We need the elbow of a robot arm, 1,500 a year. Origin on the elbow axis, which is y; x forward, z up.

- Elbow reducer: flange on y = 112, pilot 190, twelve M10 and one 8 mm dowel on 108 radius. Its 154 mm gear runs in grease at y = 64 to 80.
- Its motor: axis at x = 94, z = 20, flange 130 square on y = 50, pilot 110, four M8 on 72.5 radius, body 173 long towards negative y.
- Forearm gearbox: face on x = 95, six M10 at y = ±100 and z = 112, 225, 270, two 8 mm dowels. Its underside is at z = 98, and from x = 182 on at z = 73. Three motors, 80 square and 175 long, reach back from it at y = 0, z = 170 and y = ±44, z = 252. They must come out rearward.
- A 37 mm cable bundle arrives along the elbow axis, in a 65 mm pipe that turns with the lower arm and ends at y = 54. A 65 x 75 x 8 lip seal runs on the pipe. Inside, the bundle's clamp takes two M6, 60 apart.
- The side at y = -112 carries a dress plate on three M8, at x = 10, z = 146 and x = 48, z = 128 and 162. It also takes an M16 x 1.5 cable gland at x = 20, z = 188, and two M16 x 1 air unions at x = 46, z = 192 and x = 41, z = 215.

The gearbox can load its face with 1,660 N m, the reducer with 2,690. Weight here costs payload. Covers will be drawn to suit your openings; the whole is to be IP54.

Weight and the shape of the rooms lead to A356, sand-cast round two cores and treated to T6. One core forms the motor room. The other forms the gear room, with stock, so that it can be milled inside; about 12 mm of wall then keeps the grease in. Two of the elbow motor's M8 holes, at x = 43, open into this room, so their screws must go in with a thread lock that seals.

The elbow motor goes in through an opening in the side at y = -112. For the three upper motors I slope the rear face at 41° and open it, so they draw out backwards and one cover closes that face. That face is milled on an angle plate; the others take three set-ups.

The weak place is the roof over the elbow motor, 6 mm thick at its thin side, where it meets the gearbox face. A 25 mm fillet helps to spread the 1,660 N m there, but milling the gearbox face cuts it off at z = 96.5 and leaves only its lowest 3.5 mm. With a smooth root I estimate ±53 MPa against a fatigue limit near 60. A notch that adds 13% uses that up, and a sharp corner would add far more. So a long 10 mm ball-nosed cutter runs along the corner, 2 mm deep into the face, and leaves a 5 mm radius that clears the gearbox's square lower edge by 0.4 mm. Its groove ends 1.4 mm below the M10 holes. In plain tension that radius still adds about 70%, but the root is 9.5 mm thick there, not 6: 53 x 6 / 9.5 x 1.7 = ±57 MPa. That leaves only 5%, and the thin roof beyond keeps its ±53 MPa, so this needs a test, and the robot's moves must keep to that moment.

The part in CadQuery (millimetres):

```python
"""Elbow housing."""

import math
import cadquery as cq


def polar(radius, angle, centre=(0, 0)):
    return (centre[0] + radius * math.cos(math.radians(angle)), centre[1] + radius * math.sin(math.radians(angle)))


def ring(radius, count, start=0, centre=(0, 0)):
    return [polar(radius, start + 360 * k / count, centre) for k in range(count)]


def grid(us, vs):
    return [(u, v) for u in us for v in vs]


def oblong(u0, u1, v0, v1, r):
    return [(u0, v0, r), (u1, v0, r), (u1, v1, r), (u0, v1, r)]


def square(centre, side, r):
    return oblong(centre[0] - side / 2, centre[0] + side / 2, centre[1] - side / 2, centre[1] + side / 2, r)


PITCH = {5: 0.8, 6: 1, 8: 1.25, 10: 1.5}
DOWEL = {8: 20}  # diameter: length
DRAFT = math.tan(math.radians(1))
DRILL_POINT = math.tan(math.radians(20))
FINE_CORD = 1.5
GROOVE = {FINE_CORD: (1.2, 2)}  # depth and width: an O-ring is squeezed 20% and fills 74%

J3_GEARS = dict(module=2, pinion=21, wheel=75, angle=12)
J3_MOTOR = polar(J3_GEARS["module"] * (J3_GEARS["pinion"] + J3_GEARS["wheel"]) / 2, J3_GEARS["angle"])
MID = dict(circle=72.5, pilot=110)
J3 = dict(body=190, case_bolts=ring(108, 12, -3), pin=8, case_pin=(108, 102))
GREASE_WAY = 8
CLAMP_SCREWS = grid((-30, 30), (0,))
J3_SEAL = dict(shaft=65, bore=75)
ELBOW_SIDE, ELBOW_FRONT, ELBOW_PARTING, J3_SEAT = 112, 95, 76, 50
SLOPE, SLOPE_FOOT = math.radians(41), (-170, 0, 82)
SLOPE_AT = cq.Plane(origin=SLOPE_FOOT, xDir=(math.cos(SLOPE), 0, math.sin(SLOPE)), normal=(-math.sin(SLOPE), 0, math.cos(SLOPE)))
ELBOW_BELLY = [(-143, -30, 60), (-110, -73, 45), (-48, -78, 200), (174, -62, 9), (177, 93, 9)]
ELBOW_OUTLINE = [(-166, 88, 9), (-167, 66, 30), *ELBOW_BELLY, (98, 93, 25), (98, 318, 6)]  # milling the gearbox face leaves only the foot of the wide fillet at the root of the nose's roof, below z = 96.5
ELBOW_RELIEF = [(ELBOW_PARTING + 2, [(-200, -10), (-152, -22, 8), (-108, -95), (-200, -95)]), (ELBOW_SIDE, [(-200, -4), (-108, -27, 8), (-67, -95), (-200, -95)])]
ELBOW_ROOM = [(-157, 66, 8), (-135, -27, 50), (-105, -65, 36), (-48, -70, 100), (167, -54, 8), (169, 87, 8), (62, 87, 6), (62, 258, 6)]
ELBOW_MOUTH = [(-138, 56, 14), (-120, -18, 30), (-52, -52, 40), (20, -48, 40), (161, -48, 14), (161, 87, 14), (20, 87, 40), (-76, 110, 20)]
ELBOW_DRUM = [(0, 8), (70, 8), (119, ELBOW_PARTING - 4, 12), (118, 115), (0, 115)]
DRUM_RIBS = (-104, -62)
SIDE_SCREWS = [(-153, 66), (-84, 126), (58, 97), (130, -55), (35, -61), (-57, -66), (-132, -26)]
LUG_FIXING = [(166, 20), (166, 58)]
MOTOR_HATCH = 72  # where the opening begins on the slope
MOTOR_COVER_SCREWS = [(15, 0), *grid((15, 62, 108, 160, 220, 285), (-103, 103))]
CASE_BOLTS, CASE_DOWELS = grid((-100, 100), (112, 225, 270)), [(-100, 160), (100, 190)]
J3_MOTOR_BOLTS, ELBOW_NOSE = ring(MID["circle"], 4, 225, J3_MOTOR), 179
J3_OUTLET = [(66, J3_MOTOR[1])]
ELBOW_SADDLE = dict(y=24, radius=58, angle=120)
ELBOW_SADDLE_SCREWS = [polar(u, ELBOW_SADDLE["angle"] - 90, polar(ELBOW_SADDLE["radius"], ELBOW_SADDLE["angle"])) for u, _ in CLAMP_SCREWS]
DRESS_POSTS, OUTLETS = [(10, 146), (48, 128), (48, 162)], [(20, 188), (46, 192), (41, 215)]
# A ball-nosed cutter leaves a 5 mm radius at the root of the nose's roof, sunk 2 mm into the face to clear the gearbox's square edge
FACE_ROOT = [(ELBOW_FRONT - 2, 96.5, 5), (ELBOW_FRONT + 26, 96.5), (ELBOW_FRONT + 26, 106.6), (ELBOW_FRONT - 2, 106.6, 5)]


def across_x(level):
    """A workplane of (y, z) that looks along +X."""
    return cq.Workplane("YZ", origin=(level, 0, 0))


def across_y(level):
    """A workplane of (x, z) that looks along -Y."""
    return cq.Workplane("XZ", origin=(0, level, 0))


def rounded(corners, inset=0, least=1):
    """Start, middle and end of the arc at each corner (u, v, radius) of a polygon, drawn inset further in."""
    pts = [cq.Vector(c[0], c[1], 0) for c in corners]
    sense = math.copysign(1, sum(a.cross(b).z for a, b in zip(pts, pts[1:] + pts[:1])))
    arcs = []
    for k, corner in enumerate(corners):
        a, b = (pts[k] - pts[k - 1]).normalized(), (pts[(k + 1) % len(pts)] - pts[k]).normalized()
        na, nb = cq.Vector(-a.y, a.x, 0) * sense, cq.Vector(-b.y, b.x, 0) * sense
        tip, bend = pts[k] + (na + nb) * (inset / (1 + na.dot(nb))), math.atan2(a.cross(b).z, a.dot(b))
        arc = [tip]
        if len(corner) == 3 and corner[2]:
            r = max(corner[2] - inset * math.copysign(1, bend * sense), least)
            reach = r * math.tan(abs(bend) / 2)
            arc = [tip - a * reach, tip + (b - a).normalized() * (r / math.cos(bend / 2) - r), tip + b * reach]
        arcs.append([(p.x, p.y) for p in arc])
    return arcs


def outline(workplane, corners, inset=0):
    """A closed polygon with rounded corners."""
    arcs = rounded(corners, inset)
    wire = workplane.moveTo(*arcs[0][0])
    for k, arc in enumerate(arcs):
        if k:
            wire = wire.lineTo(*arc[0])
        if len(arc) == 3:
            wire = wire.threePointArc(arc[1], arc[2])
    return wire.close()


def lofted(*sections):
    """A ruled loft through (y, corners, inset)."""
    return cq.Solid.makeLoft([outline(across_y(level), *section).val() for level, *section in sections], True)


def turned(profile, centre=(0, 0)):
    """A profile of (radius, y, corner radius) revolved about an axis along Y."""
    return outline(cq.Workplane("XY", origin=(centre[0], 0, centre[1])), profile).revolve(360, (0, 0, 0), (0, 1, 0))


def hole_profile(d, depth, kind="through", head=None, pitch=None):
    r = d / 2
    top = [(0, 10), (head[0] / 2, 10), (head[0] / 2, -head[1]), (r, -head[1])] if head else [(0, 0.5), (r, 0.5)]
    if kind == "through":
        return top + [(r, -depth - 0.5), (0, -depth - 0.5)]
    if kind == "jig ream":
        return top + [(r, -depth), (0, -depth - 0.6 * r)]
    pitch = pitch or PITCH[d]
    core, drilled = (r - pitch / 2, depth + 2 * pitch) if kind == "tap" else (r - 0.1, depth + 1)
    return top + [(r, -depth), (core, -depth), (core, -drilled), (0, -drilled - core * DRILL_POINT)]


def holes(workplane, points, *sizes, **options):
    """The solids that a set of holes takes away, down from a workplane."""
    tool = cq.Workplane("XZ").polyline(hole_profile(*sizes, **options)).close().revolve(360, (0, 0, 0), (0, 1, 0)).val()
    return workplane.pushPoints(points).eachpoint(lambda place: tool.moved(place), True)


def elbow_form():
    widest = -(ELBOW_SIDE + ELBOW_PARTING) * DRAFT
    form = (
        cq.Workplane(obj=lofted(
            (-ELBOW_SIDE - 3, ELBOW_OUTLINE, 0),
            (ELBOW_PARTING, ELBOW_OUTLINE, widest),
            (ELBOW_SIDE - 4, ELBOW_OUTLINE, widest + 1),
            (ELBOW_SIDE - 1, ELBOW_OUTLINE, widest + 4),
        ))
        .cut(cq.Workplane(obj=lofted(*ELBOW_RELIEF)))
        .union(turned(ELBOW_DRUM))
    )
    for angle in DRUM_RIBS:
        rib = [[(*polar(r, angle + s * a), 2) for r, s in ((66, -1), (tip, -1), (tip, 1), (66, 1))] for tip, a in ((106, 4), (116, 7))]
        form = form.union(cq.Workplane(obj=lofted((34, rib[0]), (74, rib[1]))))
    return form


def elbow_core():
    core = (
        outline(across_y(-100), ELBOW_ROOM).extrude(-202)
        .faces("<Y or >Y").edges().fillet(4)
        .cut(turned([(0, J3_SEAT - 3), (92, J3_SEAT - 3, 8), (94, 78, 6), (119, 84, 4), (120, 110), (0, 110)]))  # wall of the J3 gear room
        .cut(outline(across_y(J3_SEAT - 3), oblong(22, 190, -80, 92, 20)).extrude(J3_SEAT - 3 - 110))  # J3 motor seat
        .cut(outline(across_y(70), oblong(-170, -60, -90, -4, 8)).extrude(-40))
        .cut(across_y(-110).pushPoints(SIDE_SCREWS).circle(11).extrude(-20))
    )
    saddle = ELBOW_SADDLE["y"]
    for boss in ELBOW_SADDLE_SCREWS:
        core = core.cut(turned([(0, saddle), (8, saddle), (10, J3_SEAT), (0, J3_SEAT)], boss))
    return (
        core
        .union(outline(across_y(-150), ELBOW_MOUTH).extrude(-65))
        .union(outline(cq.Workplane(SLOPE_AT).workplane(offset=-30), oblong(MOTOR_HATCH, 310, -88, 88, 10)).extrude(50))
        .union(outline(across_x(45), oblong(-87, 87, 127, 295, 8)).extrude(75))
    )


def elbow_gear_core():
    return turned([(0, 64), (77, 64, 4), (78, 91), (91, 91, 4), (90, 150), (0, 150)])


elbow = elbow_form().cut(elbow_core()).cut(elbow_gear_core())

# J3 motor seat: the recess for the O-ring, the pilot with its lead-in, and the room for the pinion
recess, width = GROOVE[FINE_CORD]
pilot = MID["pilot"] / 2
motor_seat = [
    (0, J3_SEAT), (pilot + width, J3_SEAT), (pilot + width, J3_SEAT + recess),
    (pilot + 0.3, J3_SEAT + recess), (pilot, J3_SEAT + recess + 0.3), (pilot, J3_SEAT + 4.5),
    (28, J3_SEAT + 4.5), (28, 83.5), (17, 83.5), (17, 91.5), (0, 91.5),
]
elbow = (
    elbow
    .cut(outline(across_y(-ELBOW_SIDE), oblong(-220, 230, -130, 370, 0)).extrude(10))
    .cut(outline(across_y(J3_SEAT), square(J3_MOTOR, 133, 25.5)).extrude(6))
    .cut(turned(motor_seat, J3_MOTOR))
    .cut(holes(across_y(J3_SEAT), J3_MOTOR_BOLTS[1:], 8, 15, "tap"))
    .cut(holes(across_y(J3_SEAT), J3_MOTOR_BOLTS[:1], 8, 14))
    .cut(holes(across_x(ELBOW_NOSE), J3_OUTLET, 10, 11, "tap", head=(16, 2), pitch=1))
    .cut(holes(across_x(ELBOW_NOSE), J3_OUTLET, GREASE_WAY, 59))
)

# Side cover, lug, dress posts and outlets
side = across_y(-ELBOW_SIDE)
elbow = (
    elbow
    .cut(holes(side, SIDE_SCREWS, 8, 14, "tap"))
    .cut(holes(side, LUG_FIXING, 5, 8.5, "tap"))
    .cut(holes(side, DRESS_POSTS, 8, 12))
    .cut(holes(side, OUTLETS, 16, 12))
)

# J3 gearbox seat, with the seal behind it
body, bore, shaft = J3["body"] / 2, J3_SEAL["bore"] / 2, J3_SEAL["shaft"] / 2 + 2
gearbox_seat = [
    (0, 45), (shaft, 45), (shaft, 53), (bore, 53), (bore, 60.5), (bore + 0.5, 61),
    (81, 61), (81, 88), (body, 88), (body, ELBOW_SIDE - 1), (body + 1, ELBOW_SIDE),
    (135, ELBOW_SIDE), (135, ELBOW_SIDE + 6), (0, ELBOW_SIDE + 6),
]
gearbox_side = cq.Workplane("ZX", origin=(0, ELBOW_SIDE, 0))  # its coordinates are (z, x)
elbow = (
    elbow
    .cut(turned(gearbox_seat))
    .cut(holes(gearbox_side, [(v, u) for u, v in J3["case_bolts"]], 10, 22.5, "tap"))
    .cut(holes(gearbox_side, [polar(*J3["case_pin"])[::-1]], J3["pin"], DOWEL[J3["pin"]] / 2 + 1, "ream"))
)

# Front face
elbow = (
    elbow
    .cut(outline(across_x(ELBOW_FRONT), oblong(-160, 160, 102, 370, 0)).extrude(26))
    .cut(outline(across_y(160), FACE_ROOT).extrude(320))
    .cut(holes(across_x(ELBOW_FRONT), CASE_BOLTS, 10, 25.5, "tap"))
    .cut(holes(across_x(ELBOW_FRONT), CASE_DOWELS, 8, 12, "ream"))
)

# Saddle screws, and the hole that lines up at the axis's zero and takes a pin of the mastering gauge
elbow = (
    elbow
    .cut(holes(across_y(ELBOW_SADDLE["y"]), ELBOW_SADDLE_SCREWS, 6, 12, "tap"))
    .cut(holes(across_x(ELBOW_NOSE - 1), [(100, 0)], 5, 5, "jig ream"))
)

# Slope under the motor cover
elbow = (
    elbow
    .cut(outline(cq.Workplane(SLOPE_AT), oblong(-40, 400, -160, 160, 0)).extrude(10))
    .cut(holes(cq.Workplane(SLOPE_AT), MOTOR_COVER_SCREWS, 6, 12, "tap"))
)

result = elbow
```
